This is a reduction gear for a miniature servo, and it must turn over a fixed tower that hides the motor's pinion. Sizes in mm, up from the wheel's underside.

- The tower is ⌀5.3 to 1.95, then ⌀3.6 to 4.35, where it supports the gear. A fixed ⌀1 pin rises from it. A case nose sits above at 9.05.
- Driven by a 10-tooth pinion: module 0.28, 20 degrees, shift +0.55, centres 7.2, up to 1.55. Reduction 4.1.
- Drives a 32-tooth wheel: module 0.35, 25 degrees, shift -0.23, same centres, from 6.1 to 8.9. Reduction about 3.6.
- On that neighbouring axis, a ⌀6.1 pinion turns from 1.55 to 6.1, and a ⌀12.4 wheel lies 0.35 below the datum.
- Surrounding room at the wheel: ⌀12.1.
- Stall torque 44 mN m; speed to 980 rpm; greased.
- Quantity: 200,000 yearly.

The tower fills the place where a hub would be, so the gear becomes a bell. It is ⌀7.9 outside with a 1 mm wall. That clears the tower by about 0.3 and the neighbouring pinion by 0.2, so there's no room for a thicker wall.

I mould it in PA6-GF30, with both tooth rows and the bore in one half of the tool so they stay concentric. The wheel has 41 teeth, ⌀11.9 over the tips, and a 1.2 face. The upper pinion has 9 teeth, shifted +0.3 for strength, and is 3.15 long to cover its mate.

The bore only starts above the tower but runs 4.55 mm up to the top, which steadies the gear on its thin pin. It has 0.03 play. Another wheel passes 0.35 below, so the three gate scars sit in pockets 0.35 deep.

The model, in CadQuery:

```python
"""Second gear. A bell that sits over the pinion's tower"""

import math
import cadquery as cq


class Stage:
    def __init__(self, module, pinion, wheel, pressure_angle, shift, centres):
        self.module = module
        self.pinion = pinion
        self.wheel = wheel
        self.pressure_angle = pressure_angle
        self.shift = shift
        self.centres = centres


DRAFT = 0.5
LEAD_IN = 0.3
PIN_CENTRES = 7.2
STAGE_2 = Stage(0.28, 10, 41, 20, 0.55, PIN_CENTRES)
STAGE_3 = Stage(0.35, 9, 32, 25, 0.3, PIN_CENTRES)  # stout teeth: 28 N and about 64 MPa in the root at stall
PINION_ADDENDUM, WHEEL_ADDENDUM, THINNING = 0.9, 1, 0.04  # in modules
RUN_PLAY = 0.03  # in the bore, moulded on a ground core to 0.01; with the teeth, the whole train has under 2 degrees of play at the servo's horn
FACE_GAP = 0.35
FIRST_FACE, SECOND_FACE, THIRD_FACE, OUTPUT_FACE = 0.9, 1.2, 2.8, 4.2
FIRST_Z = 18.6
BORE_FLARE = 0.2
SECOND_Z = FIRST_Z + FIRST_FACE + FACE_GAP
THIRD_Z = SECOND_Z + SECOND_FACE + FACE_GAP
GATES = 3
GATE_POCKET_D = 1.2
GATE_POCKET_H = 0.35
SECOND_GATE_R = 3.9
THIRD_H = OUTPUT_FACE + FACE_GAP + THIRD_FACE
SECOND_H, SECOND_PINION_H = THIRD_Z + THIRD_H - SECOND_Z, THIRD_FACE + FACE_GAP
BELL_D, BELL_WALL, NECK_D = 7.9, 1, 4.2
SECOND_PIN_D = 1
TOWER_TOP = 24.2
TO_LEAD = 0


def polar(radius, angle):
    return radius * math.cos(angle), radius * math.sin(angle)


def level(z):
    return cq.Workplane("XY", origin=(0, 0, z))


def count_and_shift(stage, pinion):
    if pinion:
        return stage.pinion, stage.shift
    return stage.wheel, stage.centres / stage.module - (stage.pinion + stage.wheel) / 2 - stage.shift


def tip_radius(stage, pinion=False):
    count, shift = count_and_shift(stage, pinion)
    return stage.module * (count / 2 + shift + (PINION_ADDENDUM if pinion else WHEEL_ADDENDUM))


def root_blend(base, root, half_gap):
    """The involute's roll angle at which a full-round root runs into it without a corner; half_gap is an angle on the base circle."""
    radius = base - root
    for _ in range(20):
        roll = math.sqrt(max(((root + radius) / base) ** 2 - 1, 0))
        radius = base * (half_gap + roll - math.atan(roll))
    return roll - radius / base


def teeth(stage, z, mate, pinion=False):
    """Involute teeth with round roots; a pinion's flanks run down to its base circle.
    Toward its mate, at that angle from x, a wheel has a tooth and a pinion a gap."""
    module = stage.module
    count, shift = count_and_shift(stage, pinion)
    pressure, pitch = math.radians(stage.pressure_angle), 2 * math.pi / count
    base = module * count / 2 * math.cos(pressure)
    tip, root = tip_radius(stage, pinion), module * (count / 2 + shift - 1.25)
    half_at_base = (math.pi / 2 + 2 * shift * math.tan(pressure) - THINNING) / count + math.tan(pressure) - pressure
    first = 0 if pinion else root_blend(base, root, pitch / 2 - half_at_base)
    foot, last = base * math.hypot(1, first), math.sqrt((tip / base) ** 2 - 1)
    rolls = [first + (last - first) * k / 4 for k in range(5)]
    flank = [(base * math.hypot(1, t), half_at_base - t + math.atan(t)) for t in rolls]
    start = math.radians(mate) + pitch * 0.5 * pinion
    outline = level(z).moveTo(*polar(foot, start - flank[0][1]))
    for k in range(count):
        middle = start + pitch * k
        rising = [polar(r, middle - half) for r, half in flank]
        falling = [polar(r, middle + half) for r, half in reversed(flank)]
        outline = (
            outline.spline(rising[1:], includeCurrent=True)
            .threePointArc(polar(tip, middle), falling[0])
            .spline(falling[1:], includeCurrent=True)
            .threePointArc(polar(root, middle + pitch / 2), polar(foot, middle + pitch - flank[0][1]))
        )
    return outline.close()


def gear_bore(pin_d, mouth, end):
    """The running bore of a compound gear, with a lead-in at the mouth that the pin enters"""
    r, way = (pin_d + RUN_PLAY) / 2, math.copysign(1, end - mouth)
    return (
        cq.Workplane("XZ")
        .polyline([(0, mouth), (r + BORE_FLARE, mouth), (r, mouth + way * LEAD_IN), (r, end), (0, end)])
        .close()
        .revolve(360, (0, 0, 0), (0, 1, 0))
    )


def gate_pockets(radius):
    """A ring of pockets under a wheel, which keep the scars of its gates clear of what it runs over"""
    return level(0).polarArray(radius, 0, 360, GATES).circle(GATE_POCKET_D / 2).extrude(GATE_POCKET_H, taper=30)


inside = TOWER_TOP - SECOND_Z
bell = (
    level(SECOND_FACE)
    .circle(BELL_D / 2)
    .extrude(inside + BELL_WALL - SECOND_FACE, taper=2 * DRAFT)
    .faces(">Z")
    .edges()
    .fillet(BELL_WALL / 2)
)
neck = (
    level(inside + BELL_WALL)
    .circle(NECK_D / 2)
    .extrude(SECOND_H - SECOND_PINION_H - inside - BELL_WALL, taper=2 * DRAFT)
)
pinion = teeth(STAGE_3, SECOND_H - SECOND_PINION_H, TO_LEAD, pinion=True).extrude(SECOND_PINION_H)

result = (
    teeth(STAGE_2, 0, TO_LEAD)
    .extrude(SECOND_FACE)
    .union(bell)
    .union(neck)
    .union(pinion)
    .cut(level(0).circle(BELL_D / 2 - BELL_WALL).extrude(inside, taper=2 * DRAFT))
    .cut(gear_bore(SECOND_PIN_D, inside, SECOND_H))
    .cut(gate_pockets(SECOND_GATE_R))
)
```
